- The job: the floor of a small robot car, carrying its front ball, a pen deck and the feet of a circuit board.
- Datum: the point on the table midway between the wheels; x across, y rearward. The floor's underside is 15.8 mm up.
- Side plates: inner faces at x = ±30, 3 thick, each with slots 15.3 x 3.3 at y = -44 and 11. They end at y = -69 and 30.
- Ball cage below: two M2 screws at (±8, -54). At worst it brings the car's whole weight, 3.1 N.
- Deck pillars above: M3 at (±20, -26) and (0, 9).
- Pen: 10 mm across, its tip at the datum, leaning 12° forward.
- Board feet: 1.6 thick, leaning 17°, at x = ±14, y = -57. They taper, and are 6.3 wide where they enter the top face.
- 2,000 a year, used indoors.

Five neighbours meet in one level plane, so a flat plate with cut openings does it all. It is laser-cut from 3 mm cast acrylic, bought to ±0.2 mm and gauged by batch, as ordinary 3 mm sheet can be too thick for the side plates' 3.3 mm slots. The full 3.1 N at mid-span on only a 20 mm strip gives 3.1 x 60 / 4 = 47 N mm and 1.6 MPa.

The plate is 59.7 mm wide, 0.3 less than the gap, and runs from y = -64 to 25. Two 15 mm tabs a side reach the outer faces of the side plates; their corners are chamfered 0.4 mm to find the slots.

The pen leans, so its opening is a slot, 10.5 mm wide and 11.4 long, centred 3.7 mm ahead of the tip. It guides the pen just above the paper.

The board feet get slots of 6.6 x 3 mm. The taper centres each foot across the car, and the 3 mm leaves room for its lean.

CAD program (CadQuery, mm):

```python
"""Floor plate. x and y run from the brief's datum; z = 0 is the plate's underside, 15.8 mm above the table."""

import math
import cadquery as cq

T = 3
PLAY = 0.3  # of the plate between the side plates, and of the board's feet across their slots
LEAD_IN = 0.4  # chamfer of the tabs
INSIDE = 60  # between the side plates
M3_HOLE = 3.2
M2_HOLE = 2.2
CASTER_Y = -54
FLOOR_Z = 15.8  # underside
FLOOR_FRONT, FLOOR_REAR = -64, 25
FLOOR_TABS, FLOOR_TAB = (-44, 11), 15  # middles along y, and length
DECK_POSTS = [(-20, -26), (20, -26), (0, 9)]
PEN_D, PEN_PLAY, PEN_LEAN = 10, 0.5, 12
STACK_AT, STACK_LEAN = (-56.3, 52.5), 17
PCB = 1.6
POST_LONG = 7
SHIELD_N = -PCB - POST_LONG - PCB  # back of the board that has the feet, measured square to it from STACK_AT
STACK_SCREWS = [(-14, -24.3), (14, -24.3)]
LEG_WIDE = 7.5
LEG_TAPER = 2.4
LEG_IN = 1.8
LEG_END = (FLOOR_Z + T - STACK_AT[1] - SHIELD_N * math.sin(math.radians(STACK_LEAN))) / math.cos(math.radians(STACK_LEAN)) - LEG_IN
CAGE_SCREWS = [(-8, 0), (8, 0)]


def along(start, angle, run, rise=0):
    """The point that lies run along a direction and rise to its left."""
    c, s = math.cos(math.radians(angle)), math.sin(math.radians(angle))
    return (start[0] + run * c - rise * s, start[1] + run * s + rise * c)


def cross_plate(wide, start, end, tabs, length):
    """A plate between two cheeks, with its tabs."""
    tabbed = (
        cq.Workplane("XY")
        .pushPoints([(0, tab) for tab in tabs])
        .rect(wide + 2 * T, length)
        .extrude(T)
        .edges("|Z")
        .chamfer(LEAD_IN)
    )
    body = (
        cq.Workplane("XY")
        .pushPoints([(0, (start + end) / 2)])
        .rect(wide - PLAY, end - start)
        .extrude(T)
    )
    return body.union(tabbed)


def pen_guide(z, diameter):
    """The opening in a level plate, its underside at z, for something round on the pen's axis."""
    slant = math.radians(PEN_LEAN)
    return (
        cq.Workplane("XY")
        .pushPoints([(0, -(z + T / 2) * math.tan(slant))])
        .slot2D(diameter / math.cos(slant) + T * math.tan(slant), diameter, 90)
        .extrude(T)
    )


leg_y, _ = along(STACK_AT, 90 - STACK_LEAN, LEG_END + LEG_IN / 2, SHIELD_N + PCB / 2)

plate = (
    cross_plate(INSIDE, FLOOR_FRONT, FLOOR_REAR, FLOOR_TABS, FLOOR_TAB)
    .cut(pen_guide(FLOOR_Z, PEN_D + PEN_PLAY))
    .cut(cq.Workplane("XY").pushPoints(DECK_POSTS).circle(M3_HOLE / 2).extrude(T))
    .cut(
        cq.Workplane("XY")
        .pushPoints([(x, CASTER_Y + y) for x, y in CAGE_SCREWS])
        .circle(M2_HOLE / 2)
        .extrude(T)
    )
    # slots for the board's feet
    .cut(
        cq.Workplane("XY")
        .pushPoints([(u, leg_y) for u, _ in STACK_SCREWS])
        .rect(LEG_WIDE - 2 * (LEG_TAPER - LEG_IN) + PLAY, T)
        .extrude(T)
    )
)

result = plate
```
